We need the side wall of a rolling office cabinet, 120,000 a year. One part should serve left and right. Datum: lower front outside corner; x inward, y rearward, z up.

- Drawer fronts, faces at y 0, end at x 14.5 and want a gap of 1.5 to 3 mm.
- The back sheet lies on the plane y 455.5.
- The cap's underside is at z 693.5; its lips lap the top 18 mm outside.
- Two cross rails fill y 0 to 52 and y 403.5 to 455.5. Their end flanges lie on the wall's inner face. Their bottoms, z 0 to 1.2, run on under the wall's front edge, which must stand on the front one with up to 290 N.
- Both rails' faces begin at x 13. Between there and the wall, their bottoms stop 2.4 mm short of the faces' planes, at y 2.4 and y 453.1.
- A floor sheet lies at z 0.5 between the rails and needs support along the wall.

Hands lift the cabinet by its lower edge. Dry rooms.

The wall has to close the side, frame the drawer opening and give every neighbour something to be welded to. I fold it all from one blank of 0.5 mm DC01, cut in a die, spot welded and then painted.

At the front a post 13 mm wide leaves a 1.5 mm gap to the drawer fronts. A 6 mm return stiffens its edge. At the rear a 13 mm flange takes the back sheet.

Top and bottom have flanges of the same width, 346 mm long, so they fit in the 351.5 mm between the cross rails. The lower one carries the floor and turns the raw edge away from hands along its 346 mm. The last 53 mm at each end have no flange, as the rails lie there, and hands can also reach them: left raw, that 0.5 mm edge could cut. So the die coins both its corners to a radius of 0.2 mm ahead of folding and painting, post and rear flange included, top and bottom alike. Only the ends of the post's return stay square, to stand on the rail. Reliefs of 1.5 mm separate these flanges from the rest of the edge.

The post's return is cut back 1.2 mm at its ends, so that it stands on the rail's bottom while the post's face covers that bottom's edge. Every feature is repeated top and bottom, so the panel turned end for end is the opposite wall.

The model, in CadQuery:

```python
"""Side panel. Serves either side; between the base rails the end flange turns the lower edge away from hands.

x runs outward from the cabinet's middle, so the wall's outside is at x = 180.5; y is as in the brief; z = 0 is at half the wall's height.
"""

import cadquery as cq

WIDTH, DEPTH, HEIGHT = 362, 457, 750
CASTER_H = 56
T = 0.5  # sheet of case and drawers
POST = 13
CASE_X = WIDTH / 2 - T
OPEN_X = CASE_X - POST
REAR_Y = DEPTH - 3 * T
PANEL_H = HEIGHT - CASTER_H - 2 * T
FOOT_L, RELIEF = 346, 1.5  # end flanges of the side panels, between the base rails
BASE_T = 1.2
RETURN = 6
EDGE_R = 0.2  # both corners of the open edges beside the base rails

# Web, post with its return, and rear flange
cavity = (
    cq.Workplane("XY", origin=(OPEN_X + T, T, 0))
    .box(POST - 2 * T, REAR_Y - 2 * T, PANEL_H, centered=(False, False, True))
    .edges("|Z and (>X or <Y)")
    .fillet(T)
)
opening = cq.Workplane("XY", origin=(OPEN_X, RETURN, 0)).box(
    2 * T, REAR_Y - T - RETURN, PANEL_H, centered=(False, False, True)
)
panel = (
    cq.Workplane("XY", origin=(OPEN_X, 0, 0))
    .box(POST, REAR_Y, PANEL_H, centered=(False, False, True))
    .edges("|Z and (>X or <Y)")
    .fillet(2 * T)
    .cut(cavity)
    .cut(opening)
)

# Room for the end flanges and their bends
reliefs = (
    cq.Workplane("YZ")
    .pushPoints([(REAR_Y / 2, -PANEL_H / 2), (REAR_Y / 2, PANEL_H / 2)])
    .rect(FOOT_L + 2 * RELIEF, 2 * RELIEF)
    .extrude(CASE_X)
)

# End flanges
between = (
    cq.Workplane("XY", origin=(OPEN_X, REAR_Y / 2, 0))
    .box(POST - T, FOOT_L, PANEL_H - 2 * T, centered=(False, True, True))
    .edges("|Y and >X")
    .fillet(T)
)
ends = (
    cq.Workplane("XY", origin=(OPEN_X, REAR_Y / 2, 0))
    .box(POST, FOOT_L, PANEL_H, centered=(False, True, True))
    .edges("|Y and >X")
    .fillet(2 * T)
    .cut(between)
)

# the post's return is notched to stand on the base rail
notches = (
    cq.Workplane("YZ", origin=(OPEN_X, 0, 0))
    .pushPoints([(RETURN, -PANEL_H / 2), (RETURN, PANEL_H / 2)])
    .rect(2 * (RETURN - RELIEF), 2 * BASE_T)
    .extrude(T)
)

# Hands reach the open edges beside the base rails; the return's notched ends stay square
rounded = panel.cut(reliefs).cut(notches).faces("<Z or >Z").edges().fillet(EDGE_R)

result = rounded.union(ends)
```
